- Returns oil from a filter vessel at 21 bar to the low side of a helium compressor at 8 bar, without letting much gas through.
- On one side: a manifold with a socket 8.1 mm in diameter and 6 mm deep. A 4 mm way leads on from its floor.
- On the other, on the same axis: a 100 micron strainer. Its socket is 6.45 mm in diameter and runs from 10 to 20 mm in front of the manifold's face.
- Only a little oil arrives, so helium blows through most of the time. The compressor must still deliver 4 g/s and has little to spare.
- Both joints must hold 27.5 bar and stay helium-tight for years.
- Quantity: 1,500 a year.

The fitting is a restriction with a spigot at each end, so it is turned from brass bar, which drills cleanly and takes silver braze.

**Jet.** 0.4 mm across. With no oil in it, helium passes at the speed of sound: 0.726 × 2.1 MPa × 0.126 mm² / √(2077 × 300) = 0.24 g/s at most. A 0.6 mm jet would lose 2.25 times as much. The strainer's 100 micron gauze stops grains a quarter of the jet's size.

**Bore.** A 4 mm hole comes in from each end, 17.2 mm deep from the strainer's and 6 mm deep from the spigot's. Between their points only about 1.3 mm is left for the fine drill, some three diameters. Through the full 26 mm it would be 65.

**Outside.** An 8 mm spigot fills the manifold's socket, and a 12 mm body stops on its face. The 6.35 mm nose carries the strainer. That joint starts about 8 mm from the jet and meets the bore only at the nose's tip, 18 mm away, so its braze is unlikely to run in and block it.

The manifold's joint ends at the spigot's tip. A jet that opened there would lie only 1.8 mm from the rim of the manifold's way; braze that creeps under the tip could block it, and the oil would then stay in the vessel. The hole from the spigot's end therefore sets the jet 6.7 mm back from the tip, and at the tip itself the bore is as wide as the manifold's way.

The model, in build123d:

```python
"""Mist orifice."""

from math import radians, tan
from build123d import *

X = Vector(1, 0, 0)
Z = Vector(0, 0, 1)
ON = (Align.CENTER, Align.CENTER, Align.MIN)
PORT_DEEP = 6
DRILL_POINT = 140
SMALL_WAY = 4
DRAIN_SPIGOT = 8
DRAIN_BODY = (12, 10)
MIST_JET = 0.4
DRILLS_APART = 2.8  # between the full diameters of the two wide holes; their points leave 1.3 for the jet
SOCKET = 10
QUARTER = (6.35, 0.9, 13)


def along(point, way=Z, across=None):
    """A place whose z axis points along way; on upright faces its y axis points up."""
    way = Vector(way)
    return Location(Plane(Vector(point), across or (X if abs(way.Z) > 0.999 else Z.cross(way)), way))


def boss(points, way, d, length, mode=Mode.ADD):
    with Locations(*[along(point, way) for point in points]):
        Cylinder(d / 2, length, align=ON, mode=mode)


def drill(points, way, d, depth):
    boss(points, way, d, depth, Mode.SUBTRACT)


def drill_point(d, angle=DRILL_POINT):
    return d / 2 / tan(radians(angle / 2))


def blind(points, way, d, depth, angle=DRILL_POINT):
    """Holes that end in the drill's point."""
    drill(points, way, d, depth)
    with Locations(*[along(Vector(point) + way * depth, way) for point in points]):
        Cone(d / 2, 0, drill_point(d, angle), align=ON, mode=Mode.SUBTRACT)


def outline(points, plane=Plane.XY):
    """A face from its corners; on a plane, a third number rounds that corner."""
    face = Face(Wire.make_polygon([corner[:2] if isinstance(corner, tuple) else corner for corner in points]))
    for u, v, radius in [corner for corner in points if isinstance(corner, tuple) and len(corner) > 2]:
        face = face.fillet_2d(radius, [face.vertices().sort_by_distance((u, v))[0]])
    return plane * face


def turn(profile, mode=Mode.ADD):
    """Revolves a closed profile of (radius, z) about z."""
    revolve(outline(profile, Plane.XZ), Axis.Z, mode=mode)


def bore(*steps):
    """A stepped bore on the z axis; each step is (diameter, from, to)."""
    for d, z0, z1 in steps:
        drill([(0, 0, min(z0, z1))], Z, d, abs(z1 - z0))


jet = MIST_JET

spigot, nose, (d, body) = DRAIN_SPIGOT / 2, QUARTER[0] / 2, DRAIN_BODY
top = body + SOCKET
with BuildPart() as fitting:
    turn([(0, -PORT_DEEP), (spigot - 0.5, -PORT_DEEP), (spigot, 0.5 - PORT_DEEP), (spigot, 0), (d / 2, 0), (d / 2, body), (nose, body), (nose, top - 0.5), (nose - 0.5, top), (0, top)])
    blind([Z * -PORT_DEEP], Z, SMALL_WAY, PORT_DEEP)  # sets the jet back from the manifold's braze
    blind([Z * top], -Z, SMALL_WAY, top - DRILLS_APART)
    bore((jet, 0, DRILLS_APART))

result = fitting.part
```
